- One of two equal weights, each 10 g or more, in opposite corners of a robot's removable wheel carrier. They lower its centre of mass so that it rolls upright.
- Origin: the robot's middle, on the floor; y toward the end where this one sits. Sizes in mm.
- Walls: x -13.95 and +8.2; end wall at y 32.4 on the centre line, curving in to 31.1 at the outer corner.
- An axle's seat reaches to y 19.0.
- A screw boss, 8.8 across, stands at (0, 22.5).
- The floor inside rises to z 10.2 at the end wall; a deck lies above at z 25.1.
- To hold it: a plastic post at (-9.2, 25.3), 4.5 across at z 10.3, its top at z 20.3, with a hole for a 2 mm thread-forming screw 8 long.
- It must not rattle or come loose in a fall.
- 200,000 a year.

What is left of the corner is an L round the screw boss, so the weight takes that outline, with a few tenths of a millimetre of room to its neighbours. Pressed and sintered steel gives the shape without machining. The section is the same all the way up, apart from the socket, which suits a press.

It is 12 mm high, from z 10.3 to 22.3, and weighs about 1.78 cm³ x 6.9 = 12 g. Above it 2.8 mm remain for the screw's head.

A socket, 4.7 mm wide and 10 mm deep, drops over the post and takes the sideways load of a fall, so the screw only holds the weight down. The 2 mm web left at its top rests on the post, and the screw passes it with 6 mm in the plastic. The L between its walls also keeps the piece from turning. It is tumbled and blackened against rust.

The part in CadQuery (millimetres):

```python
"""Ballast. x and y are the robot's; z counts from the weight's underside, 10.3 above the floor."""

import cadquery as cq

RIB = 1.3  # inner walls and ribs
BAY_X = 28.2
BAY_Y = 34.2
BAY_BOW = 5
BAY_CORNER = 1.5
CARRIER_GAP = 0.3
BALLAST_X = (-13.5, 7.6)
BALLAST_Y = 19.5
BALLAST_H = 12
BALLAST_WEB = 2
BALLAST_SCREW, BALLAST_SOCKET_D = (-9.2, 25.3), 4.7
SERVICE_Y = 22.5
SERVICE_BOSS_D = 6.2
SCREW_HOLE = 2.3


def oblong(x0, x1, y0, y1, height):
    return (
        cq.Workplane("XY")
        .center((x0 + x1) / 2, (y0 + y1) / 2)
        .rect(x1 - x0, y1 - y0)
        .extrude(height)
    )


def bay(height, grow=0.0):
    """The opening that the wheel carrier fits into, grown or shrunk: straight sides and bowed ends."""
    x, y = BAY_X + grow, BAY_Y + grow
    return (
        cq.Workplane("XY")
        .moveTo(x, y - BAY_BOW)
        .threePointArc((0, y), (-x, y - BAY_BOW))
        .lineTo(-x, -(y - BAY_BOW))
        .threePointArc((0, -y), (x, -(y - BAY_BOW)))
        .close()
        .extrude(height)
        .edges("|Z")
        .fillet(max(BAY_CORNER + grow, 0.5))
    )


def ballast_block():
    """It fills an end of the carrier, round the service screw's boss."""
    (x0, x1), boss = BALLAST_X, SERVICE_BOSS_D / 2 + 1.6
    boss_room = oblong(-boss, x1 + 5, 0, SERVICE_Y + boss, BALLAST_H).edges("|Z").fillet(2.5)
    return (
        bay(BALLAST_H, -CARRIER_GAP - RIB - 0.5)
        .intersect(oblong(x0, x1, BALLAST_Y, BAY_Y, BALLAST_H))
        .cut(boss_room)
        .edges("|Z")
        .filter(
            lambda e: e.Center().y < BALLAST_Y + 0.1
            or not x0 + 0.1 < e.Center().x < x1 - 0.1
        )
        .fillet(1)
    )


socket = (
    cq.Workplane("XY")
    .moveTo(*BALLAST_SCREW)
    .circle(BALLAST_SOCKET_D / 2)
    .extrude(BALLAST_H - BALLAST_WEB)
)
screw_hole = (
    cq.Workplane("XY")
    .moveTo(*BALLAST_SCREW)
    .circle(SCREW_HOLE / 2)
    .extrude(BALLAST_H)
)

result = ballast_block().cut(socket).cut(screw_hole)
```
